Two aluminium side plates, each 4 mm thick, form the shoulder link of a worn arm support, and these parts hold them 34.5 mm apart. Each plate has a 6 mm reamed hole in line, opened at 90 degrees to 9.2 mm on its outer face, and nothing may stand proud there. Polyurethane buffers with 8 mm bores sit on the part, and in one of its two places a roller with an 8.1 mm bore turns on it. Measured from the inner plate's face, the roller brings 540 N at 23 mm. An arm that is let go strikes a buffer with an estimated 1.3 kN at 6.5 mm. The surroundings are damp and dusty. Build 4,000 a year, all alike.

The part is a spacer, a beam and a roller's axle at once. It is turned from tempered 42CrMo4 bar, 7.96 mm across, so the roller runs free. Nickel plating gives it a clean running surface and keeps rust away.

The shoulders stand 34.5 mm apart and set the plates' distance. At each end a 5.96 mm spigot, 1.4 mm long, enters the reamed hole and takes the side load, so the screws only clamp.

Each end is tapped M4, 9 mm deep. The spigot leaves 2.6 mm of the plate's thickness for a countersunk head, and the thread's mouth is opened to 4.8 mm. The head therefore seats in the plate and not on the post.

The roller's load gives 540 × 23 × 11.5 / 34.5 = 4.1 N m, or 84 MPa in the solid middle. The blow gives 6.9 N m where the thread hollows the post, about 150 MPa. Both are far below the steel's yield.

CAD program (CadQuery, mm):

```python
"""Post."""

import cadquery as cq

TAP_DRILL = {3: 2.5, 4: 3.3, 5: 4.2}
RUN = 0.04
MOUTH = 0.3
GAP = 34.5
POST_D, POST_SPIGOT_D, POST_SPIGOT, POST_THREAD, POST_CORE = 8, 6, 1.4, 9, 11.5  # posts stand in reamed holes
POST_SINK_D = 4.8  # their threads are countersunk, so that the screws' heads seat in the plate alone
POST_R = (POST_D - RUN) / 2


def turned(profile):
    """A piece turned about z from its (radius, z) corners."""
    return cq.Workplane("XZ").polyline(profile).close().revolve(360, (0, 0), (0, 1))


SPIGOT_R = (POST_SPIGOT_D - RUN) / 2


def post_end(shoulder, out):
    """From the spigot's end to the post's body; out is the way that the spigot points along z."""
    return [(radius, shoulder + out * z) for radius, z in ((SPIGOT_R - MOUTH, POST_SPIGOT), (SPIGOT_R, POST_SPIGOT - MOUTH), (SPIGOT_R, 0), (POST_R, 0))]


def post_hole():
    """The tapped hole of a post, below the spigot's end at z = 0."""
    size = 4
    core = TAP_DRILL[size] / 2
    return turned([
        (0, 0),
        (POST_SINK_D / 2, 0),
        (size / 2, -(POST_SINK_D - size) / 2),
        (size / 2, -POST_THREAD),
        (core, -POST_THREAD),
        (core, -POST_CORE),
        (0, -POST_CORE - 0.6 * core),
    ])


piece = turned([(0, -POST_SPIGOT), *post_end(0, -1), *post_end(GAP, 1)[::-1], (0, GAP + POST_SPIGOT)])
piece = piece.cut(post_hole().translate((0, 0, GAP + POST_SPIGOT)))
piece = piece.cut(post_hole().rotate((0, 0, 0), (1, 0, 0), 180).translate((0, 0, -POST_SPIGOT)))

result = piece
```
